The fork carries a crawler's camera on its pan axis and turns endlessly about the pipe's axis. Distances run forward from its rear face, on the turning axis.

- Rear: a shaft flange, 57.9 mm diameter, let in 2 mm, with four M4 at ±12 across and ±20 up. Wires come through its middle.
- Camera: pan axis at 105 mm. It is 64 mm wide plus two 0.5 mm washers and swings 120° each way; its lens corner lies 63 mm from the pan axis, 36° off the view. The round lens ring, 44 to 51 mm ahead of the pan axis, is wider: 74 mm across.
- Each side: bearing 10 x 19 x 5, flush outside, and an axle O-ring in a 14 mm bore.
- Pan motor: 22 mm, 51 long, crosswise at 22 mm, mounting face 17 mm left of the middle. Idler pins, 4 mm, at 46 and 76 mm on the left; a circuit board 31 x 21 on the right.
- Hall switch: 5 mm across and 8.5 long, on the right, 13 mm behind and 10 mm above the pan axis. It faces a magnet in the camera's side.

A knock puts 500 N sideways on the camera. Sewage outside, dry air at 1.3 bar over the atmosphere inside. 60 a year.

A sideways knock goes through one washer into one prong, since the bearings' outer rings slide, so each prong must bear 500 N alone. I mill the fork from 6061, with prongs 9.8 mm thick and 55 high. Where the prong meets the gap's corner, 51 mm behind the pan axis, and with only 8.65 mm counted under the seal groove and two screw holes taken off the height, that gives 41 MPa.

The gap is 65.4 mm wide, 0.4 more than camera and washers. It reaches 61 mm behind the pan axis, because at 120° the lens corner comes back 57.6. The lens ring is wider than the gap and swings over and under the prongs; at 120° it clears them by 2 mm, so they can't be made higher there.

The motor lies in a pocket through the base, behind a 6 mm wall that carries its plate. The pocket is open on both sides, so each outer face has an O-ring groove and five M2.5 threads for a cover.

Both seal bores are reamed in line from one side. The axles run in the bearings, so each 19 mm seat is then bored from its own side, clocked on the reamed bore to 0.03 mm, or the axles would bind. A cone leads each O-ring in.

The part in FreeCAD (millimetres):

```python
"""Fork. The origin lies on the turning axis, 150 mm behind the rear face; -y is forward, +x left and +z up."""

import math
import FreeCAD as App
import Part
from FreeCAD import Vector

UP = Vector(0, 0, 1)
LEFT = Vector(1, 0, 0)
RIGHT = Vector(-1, 0, 0)
BACK = Vector(0, 1, 0)
BOTH = (1, -1)
PITCH = {2: 0.4, 2.5: 0.45, 3: 0.5, 4: 0.7, 5: 0.8, 6: 1, 8: 1.25, 10: 1.5}
DRILL_POINT = 140
LEAD_IN = 0.4
SEAL_LEAD = 30  # the cone that leads an O-ring into its bore
SEAL_GROOVE = {2: (2.7, 1.5), 1.5: (2.1, 1.15)}  # cord: width and depth, a quarter squeezed


def bore(kind, d, depth, through=False, pitch=0):
    """A round hole: tapped, reamed, bored (a seat with a flat floor) or milled (a plain recess).

    Its mouth lies on z = 0; it runs down -z.
    """
    r = d / 2
    if kind in ("reamed", "bored"):
        points = [(0, 0), (r + LEAD_IN, 0), (r, -LEAD_IN)]
    else:
        points = [(0, 0), (r, 0)]
    points.append((r, -depth))
    if through or kind in ("bored", "milled"):
        points.append((0, -depth))
    else:
        core_d = d - pitch if kind == "tapped" else d - (0.2 if d < 13 else 0.5)
        core = round(core_d, 1 if d > 3 else 2) / 2
        core_depth = depth + (2 * pitch if kind == "tapped" else 0.8)
        points += [
            (core, -depth),
            (core, -core_depth),
            (0, -core_depth - core / math.tan(math.radians(DRILL_POINT / 2))),
        ]
    profile = Part.makePolygon([Vector(x, 0, z) for x, z in points + points[:1]])
    return Part.Face(profile).revolve(Vector(0, 0, 0), UP, 360)


def tapped(d, depth, through=False):
    return bore("tapped", d, depth, through, PITCH[d])


def at(point, way):
    """The place whose z axis points along way."""
    return App.Placement(Vector(*point), App.Rotation(UP, way))


def cut_holes(shape, table):
    """Cuts a table of (bore, the way its mouth faces, places) out of the shape."""
    for hole, way, places in table:
        for p in places:
            shape = shape.cut(hole.transformed(at(p, way).toMatrix()))
    return shape


def outline(points):
    """A polygon; a third number rounds that corner."""
    corners = [Vector(p[0], p[1], 0) for p in points]
    turns = []
    for k, p in enumerate(points):
        corner = corners[k]
        back = (corners[k - 1] - corner).normalize()
        on = (corners[(k + 1) % len(points)] - corner).normalize()
        if len(p) > 2:
            half = back.getAngle(on) / 2
            reach = p[2] / math.tan(half)
            middle = corner + (back + on).normalize() * (p[2] / math.sin(half) - p[2])
            turns.append((corner + back * reach, middle, corner + on * reach))
        else:
            turns.append((corner, None, corner))
    edges = []
    for (start, middle, end), following in zip(turns, turns[1:] + turns[:1]):
        if middle is not None:
            edges.append(Part.Arc(start, middle, end).toShape())
        edges.append(Part.LineSegment(end, following[0]).toShape())
    return Part.Face(Part.Wire(edges))


def mirrored(half):
    """The corners of one side, then those of the other side of the first axis."""
    return half + [(p[0], -p[1], *p[2:]) for p in reversed(half) if p[1]]


def panel(x0, x1, y0, y1, r):
    return outline([(x0, y0, r), (x1, y0, r), (x1, y1, r), (x0, y1, r)])


def grown(shape, by):
    x0, x1, y0, y1, r = shape
    return x0 - by, x1 + by, y0 - by, y1 + by, r + by


def sideways(face, x, length):
    """Stands a flat face upright at x, its axes along y and z, and extrudes it along x."""
    face.Placement = App.Placement(Vector(x, 0, 0), App.Rotation(Vector(1, 1, 1), 120))
    return face.extrude(Vector(length, 0, 0))


PAN_Y = -255
PINION_TEETH = 18
FORK_REAR = -150
FLANGE_R = 29
FLANGE_Z = -152
FLANGE_SCREWS = [(a * 12, b * 20) for a in BOTH for b in BOTH]
PINION_RIM = (24.8, 28.8)
FORK_X, FORK_TOP, PRONG_X, PRONG_H, PRONG_TIP, TIP_R, CROTCH_Y = 42.5, 46, 32.7, 27.5, -285, 23, -194
PAN_TEETH, PAN_IDLER_TEETH, PAN_GEAR_X, PAN_GEAR_W = 28, 30, FORK_X + 0.3, 3  # module 1
PAN_IDLER_YS = [PAN_Y + (PAN_TEETH + PAN_IDLER_TEETH) / 2 + k * PAN_IDLER_TEETH for k in range(2)]
PAN_MOTOR_Y = PAN_IDLER_YS[1] + (PAN_IDLER_TEETH + PINION_TEETH) / 2
PAN_MOTOR_X = PAN_GEAR_X + PAN_GEAR_W - PINION_RIM[1]
MOTOR_POCKET, PAN_PLATE_SCREW_Z = (PAN_MOTOR_Y - 12, PAN_MOTOR_Y + 12, -18, 18, 9), 14.5
HOLLOW = (PAN_Y - 17.5, PAN_MOTOR_Y + 15, -18, 18, 12)
HOLLOW_SEAL = grown(HOLLOW, 2)
PRONG_SCREWS = [(y, s * 24) for y in (-164, -205) for s in BOTH] + [(-280.5, 0)]
PRONG_NOSE = [(PRONG_TIP, TIP_R - 0.5, TIP_R - 2)]
WIRE_PORT, FLANGE_SEAL_R, PAN_BEARING_X = 24, 15.25, FORK_X - 5
PAN_SEAL_BORE, PAN_SEAL_MOUTH = 14, 15  # a cone leads each axle's O-ring into its bore
FORK_BOARD, FORK_BOARD_X, FORK_BOARD_SCREWS = (-192, -161, -10.5, 10.5, 3.5), 35, [(-188.5, s * 7) for s in BOTH]  # under the right cover
PAN_INDEX_AT, PAN_INDEX = (13, 10), (5, 8.5)  # behind and above the pan axis: a Hall switch in the right prong finds the camera's magnet when it looks ahead
FORK_HOLES = [
    (bore("bored", 2 * FLANGE_R, FORK_REAR - FLANGE_Z), BACK, [(0, FORK_REAR, 0)]),
    (bore("milled", WIRE_PORT, FLANGE_Z - PAN_MOTOR_Y - 4), BACK, [(0, FLANGE_Z, 0)]),
    (tapped(4, 7.2), BACK, [(x, FLANGE_Z, z) for x, z in FLANGE_SCREWS]),
    (bore("milled", 23, 6, True), LEFT, [(PAN_MOTOR_X, PAN_MOTOR_Y, 0)]),
    (tapped(2.5, 6, through=True), LEFT, [(PAN_MOTOR_X, PAN_MOTOR_Y, s * PAN_PLATE_SCREW_Z) for s in BOTH]),
    (bore("reamed", 3.98, 6.5), LEFT, [(FORK_X, y, 0) for y in PAN_IDLER_YS]),
    (tapped(2, 5.2), RIGHT, [(-FORK_BOARD_X, y, z) for y, z in FORK_BOARD_SCREWS]),
    (bore("milled", PAN_INDEX[0] + 0.1, PAN_INDEX[1]), RIGHT, [(-FORK_X, PAN_Y + PAN_INDEX_AT[0], PAN_INDEX_AT[1])]),
    *[row for s in BOTH for row in (
        (bore("reamed", PAN_SEAL_BORE, FORK_X - PRONG_X, True), Vector(s, 0, 0), [(s * FORK_X, PAN_Y, 0)]),
        (bore("bored", 19.01, FORK_X - PAN_BEARING_X), Vector(s, 0, 0), [(s * FORK_X, PAN_Y, 0)]),  # H7: the outer ring slides
        (tapped(2.5, 5.2), Vector(s, 0, 0), [(s * FORK_X, y, z) for y, z in PRONG_SCREWS]),
    )],
]


def fork_end_view():
    top_right = Vector(FORK_X, FORK_REAR, PRONG_H)
    top_left = Vector(-FORK_X, FORK_REAR, PRONG_H)
    low_right = Vector(FORK_X, FORK_REAR, -PRONG_H)
    low_left = Vector(-FORK_X, FORK_REAR, -PRONG_H)
    return Part.Face(Part.Wire([
        Part.Arc(top_left, Vector(0, FORK_REAR, FORK_TOP), top_right).toShape(),
        Part.LineSegment(top_right, low_right).toShape(),
        Part.Arc(low_right, Vector(0, FORK_REAR, -FORK_TOP), low_left).toShape(),
        Part.LineSegment(low_left, top_left).toShape(),
    ]))


side_view = mirrored([*PRONG_NOSE, (-212, PRONG_H, 60), (-200, PRONG_H, 8), (-178, FORK_TOP + 1, 12), (FORK_REAR, FORK_TOP + 1)])
fork = fork_end_view().extrude(Vector(0, PRONG_TIP - FORK_REAR, 0))
fork = fork.common(sideways(outline(side_view), -FORK_X, 2 * FORK_X))

crotch = panel(-PRONG_X, PRONG_X, PRONG_TIP - 20, CROTCH_Y, 10)
crotch.translate(Vector(0, 0, -FORK_TOP))
fork = fork.cut(crotch.extrude(Vector(0, 0, 2 * FORK_TOP)))
fork = fork.cut(sideways(panel(*MOTOR_POCKET), PAN_MOTOR_X, FORK_X))
fork = fork.cut(sideways(panel(*MOTOR_POCKET), PAN_MOTOR_X - 6, -2 * FORK_X))

seal_width, seal_depth = SEAL_GROOVE[1.5]
for s in BOTH:
    outer = sideways(panel(*grown(HOLLOW_SEAL, seal_width / 2)), s * FORK_X, -s * seal_depth)
    inner = sideways(panel(*grown(HOLLOW_SEAL, -seal_width / 2)), s * FORK_X, -s * seal_depth)
    fork = fork.cut(outer.cut(inner))
    fork = fork.cut(Part.makeCone(
        PAN_SEAL_MOUTH / 2, 0, PAN_SEAL_MOUTH / 2 / math.tan(math.radians(SEAL_LEAD)),
        Vector(s * PAN_BEARING_X, PAN_Y, 0), Vector(-s, 0, 0)))

fork = fork.cut(sideways(panel(*grown(FORK_BOARD, 0.5)), -FORK_BOARD_X, -FORK_X))
fork = cut_holes(fork, FORK_HOLES)

flange_face = Vector(0, FLANGE_Z, 0)
outer = Part.makeCylinder(FLANGE_SEAL_R + seal_width / 2, seal_depth, flange_face, Vector(0, -1, 0))
inner = Part.makeCylinder(FLANGE_SEAL_R - seal_width / 2, seal_depth, flange_face, Vector(0, -1, 0))
fork = fork.cut(outer.cut(inner))

result = fork.removeSplitter()
Part.show(result)
```
